One of two arms that tie a pull-up bar to a cross bar lying on the head trim. Zero is on the arm's axis, above the long bar.

- Long bar: 25 mm tube crossing below, one upright M8 bolt.
- Cross bar: one level M8 bolt, front to back, through an upright leg 230 back, at 190 up.
- In front: a 105 mm hand grip, 20 mm or more from zero, and a cap 38 across.
- Leg top: a domed foot, 31 × 7. Turned over, the arm stands on foot and cap, and the cross bar's edge (190 back, 210 up) must clear the floor.
- The trim's corner comes to 202 back, 98 up. The frame must lift 13 mm past it, with 34 mm foam round the arm.

Load: 540 N down, 87.5 in front; the ledge, 187.5 back and 170 up, returns 540 N up and 760 N backward. No yield at 1.5 times. Foam and plugs suit 25 mm tube. 200,000 yearly.

One bent tube does it all: a level leg that ends as the handle, a quarter bend and an upright leg. 

The bend carries the most. Its worst point is about 154 mm below the ledge, so 760 N × 0.154 m plus a little from the vertical load makes 120 N·m. A 25 × 1.4 tube in S355 then sees about 205 MPa, 0.58 of yield; any set left in the bend is to be tested.

The bend radius is 90 mm on the centre line, 3.6 diameters, which draw bending handles in this wall. Its inner curve, foam included, leaves about 46 mm of lift past the trim.

The handle runs 140 mm forward, so the grip starts 35 mm from zero. The leg is 225 mm high, which keeps the cross bar about 3.5 mm off the floor; 5 mm less and it would touch. Both 8.5 mm holes lie in straight tube. Powder coat keeps off rust.

The part in CadQuery (millimetres):

```python
"""Arm."""

import cadquery as cq

TUBE_D = 25
ARM_WALL = 1.4
ARM_BORE = TUBE_D - 2 * ARM_WALL
HOLE = 8.5  # clearance for M8
HANDLE_L = 140
LEG_Y = 230  # leaves 160 between the cross bar and the foam pads on the long bar, for the deepest door frame
LEG_H = 225  # turned over, the frame stands on its feet, with the cross bar clear of the floor
BEND_R = 90  # clears the head trim while the frame is lifted past it
CROSS_Z = 190
TUBE_R = TUBE_D / 2

path = (
    cq.Workplane("YZ")
    .moveTo(-HANDLE_L, 0)
    .lineTo(LEG_Y - BEND_R, 0)
    .tangentArcPoint((BEND_R, BEND_R))
    .lineTo(LEG_Y, LEG_H)
)

arm = (
    cq.Workplane("XZ", origin=(0, -HANDLE_L, 0))
    .circle(TUBE_R)
    .circle(ARM_BORE / 2)
    .sweep(path)
)

handle_hole = cq.Workplane("XY").circle(HOLE / 2).extrude(TUBE_D, both=True)
cross_hole = (
    cq.Workplane("XZ", origin=(0, LEG_Y, CROSS_Z))
    .circle(HOLE / 2)
    .extrude(TUBE_D, both=True)
)

result = arm.cut(handle_hole).cut(cross_hole)
```
